A toy robot for children from three years has its rechargeable cell in a pocket in its back. This part closes the pocket. Datum: the middle of the pocket's mouth, on the flat outer face of the back.

- The mouth is 42.8 mm wide and 27.3 mm high and must be covered.
- The wall is 1.6 mm thick. Above the mouth are two slots, 4.4 mm wide and 3.9 mm high, centred 18.2 mm to each side, with their top edges 19.9 mm up. The space behind the wall is free.
- A pressed-in M2.5 nut sits 17.1 mm below the datum, 4.4 to 6.4 mm deep. A channel 3.2 mm deep lets the undone screw slide down from there. Its screw is 8 mm long, with thread on the last 3 mm, a 1.8 mm waist and a head 5 mm across and 2.1 mm high.
- It must open only with a tool, and the screw must stay with it (EN IEC 62115).
- Children's fingers will pry at it.
- Needed: 100,000 a year.

One screw at the bottom leaves the top to be held by shape. Two hooks go through the slots, and their toes lie 0.1 mm behind the wall. The cover is laid on 2.2 mm low and slid up, which brings each toe 1.8 mm behind the slot's edge. Fingers then cannot lift the top while the screw stops it sliding back.

The plate is 1.4 mm thick and 45 mm wide, so it overlaps the mouth by about 1 mm a side. A tongue runs down to the screw. Its hole is cored small and tapped M2.5. The screw's thread is driven through it once; after that the 1.8 mm waist turns freely, and the thread cannot fall back out. A ring 2.2 mm high shrouds the head, so that fingers get no grip on it.

It is injection-moulded in ABS. The toes need steel from the cavity side reaching past the plate's edge, which is possible because nothing of the plate lies above them.

The model, in build123d:

```python
"""Cell cover. Two hooks slide up under the back wall, and one captive screw holds it there.

y is the height above the floor that the robot stands on, so the datum lies at y = 159.5. z = 0 is the outer face of the back, and z points outward.
"""

import math
from build123d import *

WALL = 1.6
PLAY = 0.2  # between moulded faces that run
COVER, COVER_T, COVER_SCREW_Z = [(4.4, 137.7), (5.2, 144.6), (22.5, 144.6), (22.5, 179.2)], 1.4, 142.4
COVER_SCREW_D = 2.5
COVER_PITCH = 0.45
COVER_HEAD = (5, 2.1)
HOOK_X, HOOK_W, HOOK_T, HOOK_TOE = 18.2, 4, 1.3, 2


def tan(degrees):
    return math.tan(math.radians(degrees))


def both(half):
    """A whole outline from its right half."""
    return [*half, *[(-p[0], *p[1:]) for p in reversed(half) if p[0]]]


def outline(points, z, inset=0, r=0):
    """A closed wire at height z, moved inward by inset. A third number of a point is its own corner radius."""
    turn = math.copysign(1, sum(a[0] * b[1] - a[1] * b[0] for a, b in zip(points, [*points[1:], points[0]])))
    corners = []
    for k, point in enumerate(points):
        before, here, after = (Vector(p[0], p[1], z) for p in (points[k - 1], point, points[(k + 1) % len(points)]))
        a, b = (here - before).normalized(), (after - here).normalized()
        mitre = Vector(0, 0, turn).cross(a + b) / (1 + a.dot(b))
        here, radius = here + mitre * inset, point[2] if len(point) > 2 else r
        if radius:
            convex = math.copysign(1, a.cross(b).Z * turn)
            radius = max(radius - convex * inset, 0.3)
            reach = radius * math.sqrt(mitre.length**2 - 1)
            corners.append((here - a * reach, here + mitre.normalized() * convex * radius * (mitre.length - 1), here + b * reach))
        else:
            corners.append((here,))
    edges = []
    for corner, following in zip(corners, [*corners[1:], corners[0]]):
        edges += [Edge.make_three_point_arc(*corner)] if len(corner) == 3 else []
        edges.append(Edge.make_line(corner[-1], following[0]))
    return Wire(edges)


def pad(points, z0, z1, inset=0, draft=1.0, r=0, bevel=None):
    """The outline at z0, drawn to z1 and narrowing by the draft; bevel is (across, along) at the far end."""
    levels = [(z0, 0), (z1, 0)] if bevel is None else [(z0, 0), (z1 - math.copysign(bevel[1], z1 - z0), 0), (z1, bevel[0])]
    return Solid.make_loft([outline(points, z, inset + more + abs(z - z0) * tan(draft), r) for z, more in levels], ruled=True)


def box(x0, x1, y0, y1, z0, z1):
    return Solid.make_box(x1 - x0, y1 - y0, z1 - z0, Plane((x0, y0, z0)))


def turned(profile, axis=Axis.Z):
    """A solid of revolution from (radius, place along the axis)."""
    spot = {(0, 0, 1): lambda r, s: (r, 0, s), (1, 0, 0): lambda r, s: (s, r, 0), (0, 1, 0): lambda r, s: (r, s, 0)}[tuple(axis.direction)]
    return Solid.revolve(Face(Wire.make_polygon([spot(*p) for p in profile])), 360, axis)


def pair(shape):
    return [shape, shape.mirror(Plane.YZ)]


tapped = True

top, sides, toe = COVER[-1][1], (HOOK_X - HOOK_W / 2, HOOK_X + HOOK_W / 2), -WALL - 0.1
with BuildPart() as cover:
    add(pad(both(COVER), 0, COVER_T, r=1.2, bevel=(0.5, 0.5)))
    add([*pair(box(*sides, top - HOOK_T, top, toe, 0)), *pair(box(*sides, top - HOOK_T, top + HOOK_TOE, toe - HOOK_T, toe))])
    with Locations((0, COVER_SCREW_Z)):
        Cylinder((COVER_SCREW_D if tapped else COVER_SCREW_D - COVER_PITCH) / 2, 4 * COVER_T, mode=Mode.SUBTRACT)
        r, rim = COVER_HEAD[0] / 2 + PLAY, COVER_T + COVER_HEAD[1] + 0.1
        add(turned([(r, COVER_T - 0.2), (r + 1.15, COVER_T - 0.2), (r + 1.1, rim), (r + 0.05, rim)]))  # shrouds the screw's head

result = cover.part
```
